- Carries one finger of a parallel gripper and slides 1.2 mm outward (+X). 3,000 a year.
- Datum: piston axis; Z = 0 at the lowest point allowed.
- Guide: T-slot 13.48 wide from Z 3.2 to 12.78, neck 8.4 wide below; the housing ends at X = ±15.
- An identical jaw, turned 180° about the axis, shares the slot.
- Drive: a wedge rib on the +Y side, 9.5 thick square to its ramps, reaching Y = 4.1. It leans 25° outward toward the top, and its middle crosses the axis at Z 9.53 when closed.
- Cover plate below: top at Z 3.2 out to X = 3.2, then wings with top at Z 1.5 out to X = 6.5. Dirt must not get in past them.
- Finger: four M2.5 screws and a 2 mm dowel.
- Load at worst: 104 N along X, 64 mm below the head's middle.
- Flushing air in the guide must reach the wedge.

A 64 mm finger tilts the jaw with up to 6,656 N·mm, so I want all the guide length I can get. Only the outer 5.2 mm is a full T. From there a half-width leg passes the other jaw and ends at X = −10.

The slanted slot is 9.56 wide and 4.14 deep from the middle plane, which leaves a 2.56 wall. The whole moment there gives 173 N/mm². O1 is milled soft, hardened, ground on guides and ramps, then hard chromed against wear. The roots of leg and slot have R0.5 against quench cracks.

Finger screws sit on 8.4 × 5.6. Prying about the head's top edge loads each lower screw with about 440 N, which 3.5 mm of thread holds. The dowel hole under the stem is slotted, so the screws can still draw the finger to the face.

A thin tongue on the stem runs 0.2 above the wing and still laps it by 1.75 when open. A channel 0.47 wide and 0.8 deep, along the leg's edge at the middle plane, lets the flushing air through.

The model, in CadQuery:

```python
"""Jaw. The right jaw; the left one is the same piece turned about Z."""

import math
import cadquery as cq

RAMP = 25  # ramps to the piston's axis: 107 N from both jaws together when closing on 32 mm fingers, with friction of 0.1 on ramps, sides and guides
SLOPE = math.tan(math.radians(RAMP))
PITCH = {1.4: 0.3, 1.6: 0.35, 2: 0.4, 2.5: 0.45, 3: 0.5, 4: 0.5}  # M4 is the fine thread
POINT = 140  # drill point
WIDTH, HEIGHT = 30, 25.75
BASE = 0.7  # the jaw stems stand this far below the body
HEAD_W, HEAD_H, STEM_W = 13.4, 9.5, 8
GUIDE_PLAY = 0.04  # a side; anodising and plating leave 0.02
SHIELD_GAP = 0.2  # between the stem and the neck, and over the bridge plate's wings
LIP_H = 2.5
GUIDE_FLOOR = BASE + LIP_H
GUIDE_ROOF = GUIDE_FLOOR + HEAD_H + 2 * GUIDE_PLAY
WEDGE_H, WEDGE_W = 6.5, 8.2
RIB_T = 9.5  # square to the ramps
RIB_SHIFT = SLOPE * WEDGE_H / 2  # of a rib's middle from the axis, at the top face; the wedge is the same either way up
RIB_TRIM = 0.3  # off the pointed corners
RAMP_PLAY = 0.03  # a side, before plating
SIDE_PLAY = 0.04  # before plating; the slots' floors hold the wedge against turning
JAW_FACE = 16
JAW_LOW = GUIDE_FLOOR + GUIDE_PLAY
JAW_HIGH = JAW_LOW + HEAD_H
JAW_MID = JAW_LOW + HEAD_H / 2
FINGER_PITCH = (8.4, 5.6)  # the ground head stands proud as the pilot for a pocket in the finger
FINGER_SCREW = 2.5
FINGER_THREAD_L = 3.5
STEM_DOWEL_X, STEM_DOWEL_SLOT, STEM_DOWEL_L = 12.9, 4, 2  # dowel hole in the stem, slotted so that the screws can draw a finger to the face
STEM_ROOT_R = 0.2  # against cracks in the quench
BLOCK_L, BLOCK_R = 5.2, 1.6  # full T at the outer end
LEG_TIP, LEG_GAP, LEG_LEAD = -10, 0.03, 0.4  # half-width leg that passes the other jaw
FOOT_END, FOOT_TOP, FOOT_ROOT = 3.5, 2.7, 9.5  # the stem ends in a tongue that laps a wing of the bridge plate over the whole stroke
ROOT_R = 0.5  # against cracks in the quench
SLOT_FLOOR = WEDGE_W / 2 + SIDE_PLAY
VENT_W, VENT_H = 1, 0.8  # leads purge air along the leg to the wedge
WING_T = 0.8
FOOT_LOW = BASE + WING_T + SHIELD_GAP
DOWEL = 2
SIDES = (-1, 1)
FINGER_SCREWS = [(i * FINGER_PITCH[0] / 2, JAW_MID + j * FINGER_PITCH[1] / 2) for i in SIDES for j in SIDES]  # y, z


def core(size):
    """Tap drill."""
    return size - PITCH[size]


def core_depth(size, thread):
    """Depth of the tap drill under a blind thread."""
    return thread + 1.6 * PITCH[size]


def cone(d):
    """Height of a drill's point."""
    return d / 2 / math.tan(math.radians(POINT / 2))


def tapped(size, thread):
    pilot, pilot_depth = core(size), core_depth(size, thread)
    profile = [(0, 0), (0, -pilot_depth - cone(pilot)), (pilot / 2, -pilot_depth), (pilot / 2, -thread), (size / 2, -thread), (size / 2, 0)]
    return cq.Workplane("XZ").polyline(profile).close().revolve(360, (0, 0, 0), (0, 1, 0))


def ramp_x(side, down, play=0):
    """x of the outer (1) or inner (-1) ramp of the right jaw's rib, at a depth below the wedge's top."""
    return RIB_SHIFT + side * (RIB_T / 2 + play) / math.cos(math.radians(RAMP)) - down * SLOPE


def slot_outline():
    """x, z of the slanted slot in the right jaw, anticlockwise, running out above and below the leg."""
    trim = RIB_TRIM / SLOPE
    inner, outer = (lambda z, side=side: ramp_x(side, GUIDE_ROOF - z, RAMP_PLAY) for side in SIDES)
    high, low = JAW_HIGH - trim, JAW_LOW + trim
    above, below = JAW_HIGH + 2 * ROOT_R, JAW_LOW - 2 * ROOT_R
    return [(inner(high), above), (inner(high), high), (inner(below), below), (outer(low), below), (outer(low), low), (outer(above), above)]


finger_hole = tapped(FINGER_SCREW, FINGER_THREAD_L).val()
slot = (
    cq.Workplane("XZ")
    .polyline(slot_outline())
    .close()
    .extrude(-SLOT_FLOOR)
    .faces(">Y")
    .edges("not |X")
    .fillet(ROOT_R)
)
room = (
    cq.Workplane("XY")
    .box(WIDTH, HEAD_W, HEIGHT, centered=False)
    .translate((JAW_FACE - BLOCK_L - WIDTH, LEG_GAP - HEAD_W, FOOT_TOP))
    .edges("|Y and >X and <Z")
    .fillet(BLOCK_R)
    .faces(">Y")
    .edges()
    .fillet(ROOT_R)
)

# Head, with a lead-in at the tip of the leg
jaw = (
    cq.Workplane("XY", origin=(LEG_TIP, 0, JAW_LOW))
    .box(JAW_FACE - LEG_TIP, HEAD_W, HEAD_H, centered=(False, True, False))
    .edges("|Y and <X")
    .chamfer(LEG_LEAD)
)

# Stem
stem = cq.Workplane("XY", origin=(FOOT_END, 0, 0)).box(JAW_FACE - FOOT_END, STEM_W, JAW_LOW, centered=(False, True, False))
jaw = (
    jaw.union(stem)
    .edges(
        cq.selectors.BoxSelector(
            (0, -STEM_W / 2 - STEM_ROOT_R, JAW_LOW - 0.1),
            (JAW_FACE - 1, STEM_W / 2 + STEM_ROOT_R, JAW_LOW + 0.1),
        )
    )
    .fillet(STEM_ROOT_R)
)

# Step over the bridge plate's wing
step = (
    cq.Workplane("XY")
    .box(FOOT_ROOT, 2 * STEM_W, FOOT_LOW, centered=(False, True, False))
    .edges("|Y and >X and >Z")
    .fillet(ROOT_R)
)
jaw = jaw.cut(step)

# Room for the other jaw's leg, and slanted slot for the wedge's rib
jaw = jaw.cut(room).cut(slot)

# Purge channel
vent = cq.Workplane("XY", origin=(LEG_TIP, 0, JAW_HIGH - VENT_H)).box(-LEG_TIP, VENT_W, VENT_H, centered=False)
jaw = jaw.cut(vent)

# Slotted dowel hole
dowel_slot = cq.Workplane("XY").center(STEM_DOWEL_X, 0).slot2D(STEM_DOWEL_SLOT, DOWEL).extrude(STEM_DOWEL_L)
jaw = jaw.cut(dowel_slot)

finger_holes = (
    cq.Workplane("YZ", origin=(JAW_FACE, 0, 0))
    .pushPoints(FINGER_SCREWS)
    .eachpoint(lambda loc: finger_hole.moved(loc), True)
)
jaw = jaw.cut(finger_holes)

result = jaw
```
